- Body of a braked roller that holds back stretch film 500 mm wide.
- A rubber sleeve 5 mm thick covers it; the film must run on a diameter of 90 mm.
- The whole roller is 522 mm long. A plug at each end holds a ball bearing and has a 4 mm lip that stays outside the tube. The plugs' spigots are 16 mm long and are bonded in.
- The bearings must line up with one fixed axle.
- Film pull is up to 160 N, so up to 320 N across the roller where the film doubles back. The brake acts on one plug with 7.2 N m.
- The roller rides on a lifting carriage, so mass counts.
- Yearly need: 60.

Film and sleeve fix the outside at 80 mm, and the two lips leave 514 mm of length. Stock 6061-T6 tube with a 3 mm wall weighs 1.0 kg. Under 320 N, spread along it, it bends by less than 0.02 mm, so the film runs flat.

Drawn tube isn't round or square enough to line up two bearings. Each end is therefore faced and bored to 74.5 mm, 0.5 mm over the tube's own bore, for a depth of 18 mm. The 16 mm spigots don't bottom, so the plugs' lips seat on the faced ends and stand square. The wall there is still 2.75 mm.

A 0.5 mm lead-in keeps the adhesive from being scraped off as a plug enters. The brake's 7.2 N m puts only about 0.05 MPa on the bond.

The part in build123d (millimetres):

```python
"""Brake roller tube."""

from build123d import *

LEAD_IN = 0.5
BRAKE_TUBE = (80, 3)
FILM_ROLLER_L = 522
PLUG_LIP = 4
TUBE_SKIM, TUBE_SEAT = 0.5, 18  # each tube is faced, and bored so much wider and so deep for its plugs


def outline(points, radius=0):
    with BuildSketch() as sketch:
        with BuildLine():
            Polyline(*points, close=True)
        make_face()
        if radius:
            fillet(sketch.vertices(), radius)
    return sketch.sketch


def turned(profile, mode=Mode.ADD):
    """Revolves a closed (radius, z) profile about z."""
    revolve(Plane.XZ * outline(profile), Axis.Z, mode=mode)


ROLLER_TUBE_L = FILM_ROLLER_L - 2 * PLUG_LIP


def tube_seat(tube):
    """(radius, depth) of the bore in each end, with its lead-in."""
    r = (tube[0] + TUBE_SKIM) / 2 - tube[1]
    return [(r + LEAD_IN, 0), (r, LEAD_IN), (r, TUBE_SEAT)]


tube = BRAKE_TUBE

end = [(tube[0] / 2, 0), *tube_seat(tube), (tube[0] / 2 - tube[1], TUBE_SEAT)]
with BuildPart() as roller:
    turned(end + [(u, ROLLER_TUBE_L - z) for u, z in end[::-1]])

result = roller.part
```
